A small closing panel is wanted for the front of a robot's elbow, where the gripper's control cable plugs in. Take the datum on the housing's flat face, x across and y up.

- The window behind is 84 × 70 mm, centred at (46, 0).
- Six M6 threads lie at x −106, −3 and 100, y ±44.
- The face is free for 130 mm to each side, 56 mm down and 59 mm up.
- One round connector with an M20 thread goes in, and one spare M14 port, closed by a plug. Their nuts measure 31 and 24 mm over corners and must pass into the window; in front, each needs a 30 mm circle.

The load is a hand pulling on a plug. The hall is dry but dusty. We build 400 robots a year.

A flat plate does this job, so the panel is laser-cut from 5052 sheet, which doesn't rust where paint is scratched round the screws. At 3 mm it is stiff enough over an 84 mm window for a pull on a plug, and thin enough for short bulkhead threads.

The outline, 256 × 110 mm with 5 mm corners, covers all six threads and stays inside the free face.

The two ports stand on a diagonal of the window: the M14 one at (34, 17) and the M20 one at (70, −20). Their centres are 52 mm apart, so 22 mm remains between the 30 mm collars for fingers, and both nuts clear the window's edge, the larger one with a flat turned down. The holes are 0.5 mm over thread size, and the 6.6 mm screw holes take up the housing's tolerance. Nothing is tapped, since each port brings its own nut.

The part in FreeCAD (millimetres):

```python
"""User panel."""

import FreeCAD as App
import Part
from FreeCAD import Vector

CLEARANCE = {3: 3.4, 4: 4.5, 5: 5.5, 6: 6.6, 8: 9, 10: 11, 12: 13.5, 16: 17.5, 20: 24}

TOOL_SOCKET_D, UNION_D = 20, 14
USER_PANEL, USER_PANEL_T = (256, 110), 3
USER_PANEL_SCREWS = [(x, y) for x in (-106, -3, 100) for y in (-44, 44)]  # M6
USER_SOCKETS = {"spare": (34, 17, UNION_D), "signal": (70, -20, TOOL_SOCKET_D)}  # x, y, thread; the hole is 0.5 larger

width, height = USER_PANEL
thickness = USER_PANEL_T
corner = 5
holes = [(CLEARANCE[6], USER_PANEL_SCREWS), *[(d + 0.5, [(x, y)]) for x, y, d in USER_SOCKETS.values()]]

part = Part.makeBox(width, height, thickness, Vector(-width / 2, -height / 2, 0))
upright = [e for e in part.Edges if e.BoundBox.ZLength > thickness / 2]
part = part.makeFillet(corner, upright)
part = part.cut([
    Part.makeCylinder(d / 2, thickness + 2, Vector(x, y, -1))
    for d, points in holes
    for x, y in points
])

result = part
Part.show(result)
```
